- Upright plate that carries the wheels of one rubber track beside a robot's hull. 200 a year; mud and water.
- Datum: y rearward from the robot's middle, z from the ground, mm; outward from the plate's inner face.
- Hull side: flat, 18 inboard, y −352 to 400, z 113 to 343, less the corner below a line from y −352, z 203 to y −200, z 113; reachable from inside. Spacers, 28 round and 18 long, fill the gap at the bolts between hull and plate.
- Axle spigots of 20 mm: road wheels at y −85, 65 and 270, z 68; carrier roller at y 100, z 268.
- Idler spigot of 20 mm at y −300, z 168. It slides 15 forward and 40 back. A tongue behind it, 19.8 high and in the plate's plane, ends 95 from the spigot's middle, and is pushed by an M10 × 90 screw in a steel lug, 20 long and 36 high, at y −150.
- Drive housing at y 335, z 178: barrel 68, flange 104 behind the plate, four M8 bolts on an 85 circle at 45 degrees.
- The idler turns 12 outward.
- The track's inner face runs at z 23 below, and at z 313 from idler to carrier.
- Loads, 62 outward: 1,080 N up on any road wheel, 2,660 N rearward on the idler.

Every wheel hangs on one side of this plate, so it must resist being bent sideways: 2,660 N on the idler, 58 mm from its middle, is 154 N m. I take 8 mm S355, which leaves 4 mm to the idler. Laser cutting gives all the wheel positions in one setting.

Axle holes are 20.3 mm. The idler gets a slot of the same height, which lets its axle forward to y −315. Behind the lug's cut-out the slot runs on to y −40: that is 100 mm clear, so the 90 mm screw can be started there.

The drive housing's barrel passes a 68.4 mm hole, and its four bolts clamp the plate too. Seven M8 threads are tapped straight into the plate, so bolts come from inside the hull and no nut sits behind a wheel.

The outline wraps the stations and stays inside the track, 17 mm above its lower run. Four windows save about 2 kg; one of them opens the screw's head to a spanner.

CAD program (OpenSCAD, mm):

```openscad
/* Track frame. Carries every wheel of a side, and bears on the outer face of the drive housing's flange. The tension screw lies in the idler's slot.
Drawn flat: x runs rearward from the robot's middle, y up from the ground, and z outward from the plate's inner face. */

$fn = 96;

SIDES = [-1, 1];
CLEAR_8 = 9;
SEAM = 0.15;  // gap left for a weld
CARCASS = 13;
TREAD = 10;
TRACK_T = CARCASS + TREAD;
IDLER_R = 145;
ROLLER_R = 45;
IDLER = [-300, IDLER_R + TRACK_T];
ROAD_WHEELS = [for (x = [-85, 65, 270]) [x, ROLLER_R + TRACK_T]];  // the last one reaches under the sprocket, and keeps the nose down on a slope of 30 degrees
CARRIER = [100, IDLER[1] + IDLER_R - ROLLER_R];
SPROCKET = [335, 178];
FRAME_T = 8;
AXLE_SPIGOT = 20;
FRAME_BOLTS = [[-315, 230], [-195, 140], [-195, 230], [-35, 145], [-35, 245], [185, 145], [50, 268]];
FRAME_WINDOWS = [
    [[-140, 125], [-55, 108], [-55, 232], [-140, 224]],
    [[-15, 106], [165, 106], [165, 228], [-15, 228]],
    [[-292, 192], [-215, 192], [-215, 224], [-292, 218]],
    [[190, 178], [270, 168], [270, 216], [190, 228]]
];
TAKE_UP = 15;
TENSION_Y = -150;
TENSION_LUG = [20, 36];
TENSION_SCREW = 90;
DRIVE_FLANGE = 104;
DRIVE_BOLTS = 85;
DRIVE_BARREL = 68;
DRIVE_SCREWS = [for (i = SIDES, j = SIDES) SPROCKET + [i, j] * DRIVE_BOLTS / sqrt(8)];

// x, y and radius of each corner of the outline
rims = [
    [IDLER[0] - TAKE_UP, IDLER[1] - 4, 36],
    [ROAD_WHEELS[0][0], ROAD_WHEELS[0][1], 28],
    [ROAD_WHEELS[2][0], ROAD_WHEELS[2][1], 28],
    [SPROCKET[0], SPROCKET[1], DRIVE_FLANGE / 2 + 4],
    [CARRIER[0], CARRIER[1], 26],
    [FRAME_BOLTS[0][0], FRAME_BOLTS[0][1], 18]
];

module rounded(radius) {
    offset(r = radius) offset(delta = -radius) children();
}

module holes(spots, d) {
    for (spot = spots) translate(spot) circle(d = d);
}

module outline() {
    hull()
        for (rim = rims) translate([rim[0], rim[1]]) circle(r = rim[2]);
}

module tension_slot() {
    hull()
        holes([[IDLER[0] - TAKE_UP, IDLER[1]], [TENSION_Y, IDLER[1]]], AXLE_SPIGOT + 0.3);
    translate([TENSION_Y, IDLER[1]]) {
        square([TENSION_LUG[0] + 2 * SEAM, TENSION_LUG[1] + 2 * SEAM], center = true);
        // room to start the screw
        rounded(4)
            square([2 * (TENSION_SCREW + TENSION_LUG[0]), AXLE_SPIGOT + 0.3], center = true);
    }
}

module frame() {
    linear_extrude(FRAME_T)
        difference() {
            outline();
            tension_slot();
            for (window = FRAME_WINDOWS) rounded(12) polygon(window);
            holes(concat(ROAD_WHEELS, [CARRIER]), AXLE_SPIGOT + 0.3);
            holes(FRAME_BOLTS, 8);
            holes([SPROCKET], DRIVE_BARREL + 0.4);
            holes(DRIVE_SCREWS, CLEAR_8);
        }
}

frame();
```
